Two motors in our robot have a keyed pinion on their shaft. An M8 cap screw in the shaft's end has to hold each pinion against the shaft's shoulder, and we need the piece between screw and pinion. One design should serve both.

Measured from the pinion's end face:
- Larger motor: 35 mm bore, a keyway 10 mm wide whose floor is 20.8 mm from the axis, and the shaft's end 6 mm inside.
- Smaller motor: 24 mm bore, a keyway 8 mm wide with its floor at 15.3 mm, and the shaft's end 8 mm inside.

The tooth roots start at 91 mm diameter on the smaller pinion. There is 17 mm free in front of it, screw head included. The spur teeth give no end thrust. The piece runs in grease, so nothing may flake off. That makes 800 a year.

A plain disc does this, as long as it bridges the larger bore and its keyway. The keyway's corners lie 21.4 mm from the axis, so 44 mm diameter just covers them and bears on the pinion all round. It stays far inside the tooth roots of both pinions.

The hole is 9 mm, for the M8 screw. The disc is 5 mm thick, because it is unsupported from the screw's head out to the bore. It doesn't bear the full torque of a class 12.9 screw, which pulls with nearly 30 kN: with C45's yield of 340 MPa, the 35 mm of section beside the hole give way at 74 N m, or about 20 kN on the screw. So tighten the screw to 15 N m only, with thread locker. That gives about 9 kN, which is plenty for a pinion without end thrust. With the 8 mm head it takes 13 of the 17 mm available.

I cut it by laser from C45 plate, which needs no tool. Tumbling takes off the burrs that could end up in the grease. It is then blackened, not painted, so no coating can flake off or creep under the screw.

The model, in build123d:

```python
"""Pinion washer."""

import math
from build123d import *

PITCH = {3: 0.5, 4: 0.7, 5: 0.8, 6: 1, 8: 1.25, 10: 1.5, 12: 1.75, 16: 2, 20: 2.5}
WASHER = 5
CUT = Mode.SUBTRACT


def outline(corners):
    """The face inside a polygon whose corners are rounded."""
    points, ends = [Vector(*c[:2]) for c in corners], []
    for k, corner in enumerate(corners):
        p, radius = points[k], corner[2] if len(corner) > 2 else 0
        a, b = (points[k - 1] - p).normalized(), (points[(k + 1) % len(points)] - p).normalized()
        half = math.acos(max(-1, a.dot(b))) / 2
        ends.append((p + a * (radius / math.tan(half)), p + (a + b).normalized() * (radius / math.sin(half) - radius), p + b * (radius / math.tan(half))) if radius else (p,))
    edges = []
    for k, end in enumerate(ends):
        edges += [Edge.make_three_point_arc(*end)] if len(end) > 1 else []
        edges.append(Edge.make_line(end[-1], ends[(k + 1) % len(ends)][0]))
    face = Face(Wire(edges))
    return face if face.normal_at().Z > 0 else outline(corners[::-1])


def chamfered(profile):
    """A turned profile as points (radius, z), with its chamfers."""
    points, out = [Vector(c[0] / 2, c[1]) for c in profile], []
    for k, corner in enumerate(profile):
        p = points[k]
        out += [p + (points[(k + way) % len(points)] - p).normalized() * corner[2] for way in (-1, 1)] if len(corner) > 2 else [p]
    return [(p.X, p.Y) for p in out]


def drill_size(hole):
    """The drill for a hole, and the depth of its full diameter."""
    if hole.kind == "tap":
        return round(hole.d - PITCH[hole.d], 2), hole.depth + (0 if hole.through else 3 * PITCH[hole.d])
    if hole.kind == "ream":
        return hole.d - 0.25, hole.depth + (0 if hole.through else 0.5)
    return hole.d, hole.depth


def drill(holes):
    tools = []
    for h in holes:
        d, depth = drill_size(h)
        mouth = [(h.sink, 0.5), (h.sink, 0), (h.d, (h.d - h.sink) / 2)] if h.sink else [(h.d, 0.5)]
        shoulder = [(h.d, -h.depth), (d, -h.depth)] if d < h.d else []
        end = [(h.d, -h.depth - 0.5), (0, -h.depth - 0.5)] if h.through else [*shoulder, (d, -depth), (0, -depth - 0.3 * d)]
        tools.append(Plane(h.at, z_dir=h.out) * Solid.revolve(Plane.XZ * outline(chamfered([(0, 0.5), *mouth, *end])), 360, Axis.Z))
    if tools:
        add(tools, mode=CUT)


d = 44
hole = 9
t = WASHER
holes = ()

with BuildPart() as piece:
    with BuildSketch():
        Circle(d / 2)
        Circle(hole / 2, mode=CUT)
    extrude(amount=t)
    drill(holes)

result = piece.part
```
